Design the gear that forms the driving half of an overload clutch in an actuator; 4,000 are needed a year. A 14-tooth pinion of module 1, shifted by +0.3 and 17 mm wide, drives it from 29 mm away at a ratio of 14:44. It sits on an 11.97 mm journal, between a thrust washer 26 mm across and a detent plate that stands 9.7 mm from that washer. Six 4 mm balls, 12 mm from the axis, must stay with the gear and rest in the plate's 2.65 mm holes under 170 N of spring force. The clutch passes 3 N m. In a jam the gear turns on its stopped journal at about 190 rpm, in grease.

The balls must climb out of the plate and never out of the gear. Each pocket is therefore 4.1 mm across and 2.8 mm deep, deeper than half a ball. The ball's widest part lies 0.8 mm below the face and pushes on a straight wall, while 1.2 mm stands out to reach the plate.

At 3 N m each ball carries 3,000 / 12 / 6 = 42 N. Contacts that small, and a bore that slips on steel, call for a hard surface, so the gear is 16MnCr5, turned, hobbed, drilled and case-hardened.

It has 44 teeth, shifted by -0.3 to keep the 29 mm centres, and is 9 mm wide, which leaves 0.7 mm to the plate. The 12 mm bore is plain. Nearly 4 mm of metal remains between it and the pockets.

The model, in CadQuery:

```python
"""Clutch wheel."""

from math import acos, cos, degrees, pi, radians, sin, tan
import cadquery as cq


def polar(radius, angle):
    return radius * cos(radians(angle)), radius * sin(radians(angle))


def tip_diameter(module, teeth, shift):
    return module * (teeth + 2 + 2 * shift)


LEAD_IN = 0.5
STAGE_2 = (1, 14, 44)
SHIFT, BACKLASH = 0.3, 0.05
CLUTCH_SEAT_D = 12
CLUTCH_WHEEL_W = 9
BALLS = 6
BALL_CIRCLE_R = 12
BALL_POCKET = (4.1, 2.8)
TIP_CHAMFER = 0.3


def gear_outline(module, teeth, shift, backlash):
    """Involute teeth of 20 degrees, the first on +x."""
    pitch_r, pressure = module * teeth / 2, radians(20)
    base_r, tip_r = pitch_r * cos(pressure), tip_diameter(module, teeth, shift) / 2
    root_r, fillet_r = tip_r - 2.25 * module, 0.25 * module
    thickness = module * (pi / 2 + 2 * shift * tan(pressure)) - backlash

    def half_angle(r):
        roll = acos(min(base_r / r, 1))
        return degrees(thickness / (2 * pitch_r) + tan(pressure) - pressure - tan(roll) + roll)

    foot_r = root_r + fillet_r
    flank = [(r, half_angle(r)) for r in (foot_r + (tip_r - foot_r) * k / 4 for k in range(5))]
    toe = flank[0][1] + degrees(fillet_r / root_r)
    blend = (root_r + 0.3 * fillet_r, flank[0][1] + 0.3 * degrees(fillet_r / root_r))
    side = [(root_r, toe), blend, *flank]

    outline = cq.Workplane("XY").moveTo(*polar(root_r, -toe))
    for k in range(teeth):
        middle = 360 * k / teeth
        rising = [polar(r, middle - a) for r, a in side]
        falling = [polar(r, middle + a) for r, a in reversed(side)]
        outline = (
            outline.spline(rising[1:], includeCurrent=True)
            .threePointArc(polar(tip_r, middle), falling[0])
            .spline(falling[1:], includeCurrent=True)
            .threePointArc(
                polar(root_r, middle + 180 / teeth),
                polar(root_r, middle + 360 / teeth - toe),
            )
        )
    return outline.close()


def wheel_of(stage):
    return stage[0], stage[2], -SHIFT


gear = wheel_of(STAGE_2)

# The blank stands 1 mm proud of the teeth, so its chamfer leaves TIP_CHAMFER on their tips
blank = (
    cq.Workplane("XY")
    .circle(tip_diameter(*gear) / 2 + 1)
    .extrude(CLUTCH_WHEEL_W)
    .faces("<Z or >Z")
    .edges()
    .chamfer(1 + TIP_CHAMFER)
    .faces(">Z")
    .workplane()
    .hole(CLUTCH_SEAT_D)
    .edges("%CIRCLE")
    .edges(cq.selectors.RadiusNthSelector(0))
    .chamfer(LEAD_IN)
)

ball_pockets = (
    cq.Workplane("XY")
    .polarArray(BALL_CIRCLE_R, 0, 360, BALLS)
    .circle(BALL_POCKET[0] / 2)
    .extrude(BALL_POCKET[1])
)

result = (
    gear_outline(*gear, BACKLASH)
    .extrude(CLUTCH_WHEEL_W)
    .intersect(blank)
    .cut(ball_pockets)
)
```
